- Function: presses a thin cup's boss onto the end of an output shaft, where tight dowels have already centred it.
- Datum: inner face of the boss, z = 0, z into the cup.
- Boss: Ø26.5, bore 12.5 with a 0.5 chamfer, 2 thick. Outside it a 0.35 mm diaphragm flexes all the time and must not bend over a sharp edge.
- Shaft: bore 12.5, from z = -2 to -6.
- Six M4 screws on a 19.5 circle from 0°, 6 kN each, heads Ø7.
- Three 3 mm dowels on the same circle from 90°, standing up to z = 1.5. They already locate the boss and must not fight this part.
- Free height, screw heads included: 12 mm.
- Runs in grease. 500 a year.

Each M4 head puts 6 kN on about 23 mm², or 265 N/mm². That is near the yield of common aluminium, so the ring is 42CrMo4: turned, parted off, faced and drilled.

- A spigot of 12.48 passes through the 2 mm boss and 2.5 mm into the shaft, with 0.02 of play, and centres this ring. It does not centre the cup on the shaft: the dowels, tight in both, have done that before the ring goes on.
- The plate is 2 mm thick and 26.5 across, and backs the boss right under the screw heads.
- Its outer edge is rounded to R0.8 on the cup's side, so the diaphragm can flex without bearing on a corner.
- The dowel holes are 3.2: the dowels locate cup and shaft, and this ring only clears them.
- An R0.5 root at the spigot sits inside the boss's chamfer. A 10 mm bore lightens the middle.

The part in CadQuery (millimetres):

```python
"""Clamp ring."""

import cadquery as cq
from math import cos, radians, sin

EDGE = 0.3
ROOT_R = 0.5  # turned inside corners
SLIP = 0.02  # clearance of an H7/g6 pilot, off the inner piece
CLEARANCE = {3: 3.4, 4: 4.5, 5: 5.5}
PIN_SLIP_D = 3.2
BOSS_D = 26.5
BOSS_BORE = 12.5
CUP_SCREW = 4
CUP_CIRCLE = 19.5
CUP_SCREWS = (CUP_CIRCLE, 6, 0)  # circle, count, first angle
CUP_DOWELS = (CUP_CIRCLE, 3, 90)  # tight in both shaft and boss; they bear the peak torque without the screws' friction
CLAMP_RING_D, CLAMP_RING_T, CLAMP_RING_R, CLAMP_SPIGOT_L, CLAMP_RING_BORE = BOSS_D, 2, 0.8, 4.5, 10


def polar(radius, angle):
    return radius * cos(radians(angle)), radius * sin(radians(angle))


def circle_of(pattern):
    """The centres of a pattern of holes."""
    circle, count, first = pattern
    return [polar(circle / 2, first + 360 * k / count) for k in range(count)]


def clamp_ring_section():
    """z = 0 bears on the cup's boss; the rounded edge lets the diaphragm flex."""
    bore_r, spigot_r, ring_r = CLAMP_RING_BORE / 2, (BOSS_BORE - SLIP) / 2, CLAMP_RING_D / 2
    return (
        cq.Workplane("XZ")
        .moveTo(bore_r, -CLAMP_SPIGOT_L)
        .lineTo(spigot_r - EDGE, -CLAMP_SPIGOT_L)
        .lineTo(spigot_r, -CLAMP_SPIGOT_L + EDGE)
        .lineTo(spigot_r, -ROOT_R)
        .tangentArcPoint((spigot_r + ROOT_R, 0), relative=False)
        .lineTo(ring_r - CLAMP_RING_R, 0)
        .tangentArcPoint((ring_r, CLAMP_RING_R), relative=False)
        .lineTo(ring_r, CLAMP_RING_T)
        .lineTo(bore_r, CLAMP_RING_T)
        .close()
    )


ring = (
    clamp_ring_section()
    .revolve(360, (0, 0, 0), (0, 1, 0))
    .faces(">Z")
    .workplane(origin=(0, 0, 0))
    .pushPoints(circle_of(CUP_SCREWS))
    .hole(CLEARANCE[CUP_SCREW])
    .pushPoints(circle_of(CUP_DOWELS))
    .hole(PIN_SLIP_D)
)

result = ring
```
